Water reaches a pool robot's propeller through an upright housing, which this part forms. All sizes are in mm, radii from the propeller's axis and heights from the pool floor.

- It stands on a floor at 107, held by four 3.9 mm screws at ±35.5, ±35.5.
- Inside, a motor dome of radius 35.4 at its foot rises to 200, with a boss of radius 14.2 up to 208.
- The propeller has radius 34.5 and spans 228 to 246.
- A filter's flange, with a hole of radius 41.6, must lie shut on this part at 246. The filter's wall stands at radius 45.
- An outlet guide slips over the top at 256. It has two eyes, 5 wide, from 249 to 252 on the x axis, and two lugs, 4 wide, at 45 degrees to it.
- 16 m3/h must enter below the propeller.
- With the filter out, no 5.6 round probe may enter.
- 30,000 a year.

A tube does it, about 2.5 mm thick and tapering from an inner radius of 37.6 at the foot to 36 at the top. It clears the dome by 2 mm and runs close round the propeller.

Water enters through 24 upright slots between heights 197 and 227, mostly over the dome and under the blades. They are at most 5.4 mm wide, which keeps the probe out. Together they open about 3,700 mm2, so 16 m3/h passes at 1.2 m/s.

A collar of radius 44.3 with its top at 246 gives the filter's flange 2.7 mm to lie on, and stays 0.7 mm inside the filter's wall.

At the top, two sloped catches fit the guide's eyes, so it snaps on and pulls off. Two notches take its lugs against the swirl.

It is injection moulded in ABS, as it sits out of the sun. The slots lie in four groups, so that four slides can draw them.

The model, in CadQuery:

```python
"""Pump tower."""

import cadquery as cq

SIDES = (1, -1)  # left, right
WALL = 2.5
CLEAR = 4.4
PROP_Z = 228
TOWER_FOOT = 107
TOWER_TOP = 256
TOWER_R = 38.5
TOWER_COLLAR, GUIDE_CATCH = 44.3, 249
TOWER_SCREWS = [(a * 35.5, b * 35.5) for a in SIDES for b in SIDES]
FINE = (119, -107, 107, 45, 118, 248)
BASKET_WALL = 2
WELL_TOP = FINE[5] - BASKET_WALL


def ringed(shape, count, start=0):
    return [shape.rotate((0, 0, 0), (0, 0, 1), start + 360 * k / count) for k in range(count)]


def tower_r(z):
    return TOWER_R + 0.011 * (TOWER_TOP - z)


def tower_slots():
    """Too narrow for a child's finger."""
    long = 26
    grow = 0.01 * long
    inner = cq.Sketch().rect(5, 30).vertices().fillet(2).reset()
    outer = cq.Sketch().rect(5 + 2 * grow, 30 + 2 * grow).vertices().fillet(2 + grow).reset()
    slot = (
        cq.Workplane("YZ", origin=(20, 0, PROP_Z - 16))
        .placeSketch(inner, outer.moved(cq.Location((0, 0, long))))
        .loft(ruled=True)
    )
    return [slot.translate((0, (k - 2.5) * 7.5, 0)) for k in range(6)]


def make_pump_tower():
    r, under = TOWER_R + 0.45, WELL_TOP - BASKET_WALL
    tower = (
        cq.Workplane("XZ")
        .polyline([
            (tower_r(TOWER_FOOT) - WALL, TOWER_FOOT),
            (48, TOWER_FOOT),
            (48, TOWER_FOOT + 2.2),
            (tower_r(TOWER_FOOT), TOWER_FOOT + 2.2),
            (tower_r(under), under),
            (TOWER_COLLAR, under),
            (TOWER_COLLAR, WELL_TOP),
            (r + 0.05, WELL_TOP),
            (r - 0.05, TOWER_TOP - 1),
            (r - 0.6, TOWER_TOP),
            (TOWER_R - WALL, TOWER_TOP),
        ])
        .close()
        .revolve(360, (0, 0), (0, 1))
    )  # the fine filter's flange lies shut on the collar

    tower = tower.union(
        cq.Workplane("XY", origin=(0, 0, TOWER_FOOT)).pushPoints(TOWER_SCREWS).circle(11 / 2).extrude(2.2)
    )

    # catches for the flow guide, 30 degrees both ways
    catch = (
        cq.Workplane("XZ")
        .polyline([
            (r - 1, GUIDE_CATCH - 0.5),
            (r - 0.1, GUIDE_CATCH - 0.5),
            (r + 0.75, GUIDE_CATCH + 0.9),
            (r + 0.75, GUIDE_CATCH + 1.3),
            (r - 0.1, GUIDE_CATCH + 2.8),
            (r - 1, GUIDE_CATCH + 2.8),
        ])
        .close()
        .extrude(2.2, both=True)
    )
    for one in ringed(catch, 2):
        tower = tower.union(one)

    for one_side in tower_slots():
        for slot in ringed(one_side, 4):
            tower = tower.cut(slot)

    tower = tower.cut(
        cq.Workplane("XY", origin=(0, 0, TOWER_FOOT + 3)).pushPoints(TOWER_SCREWS).circle(CLEAR / 2).extrude(-4)
    )

    # notches for the flow guide's lugs
    notch = cq.Workplane("XY", origin=(TOWER_R - 4, 0, TOWER_TOP - 3)).box(5, 4.6, 4, centered=(False, True, False))
    for one in ringed(notch, 2, 45):
        tower = tower.cut(one)
    return tower


result = make_pump_tower()
```
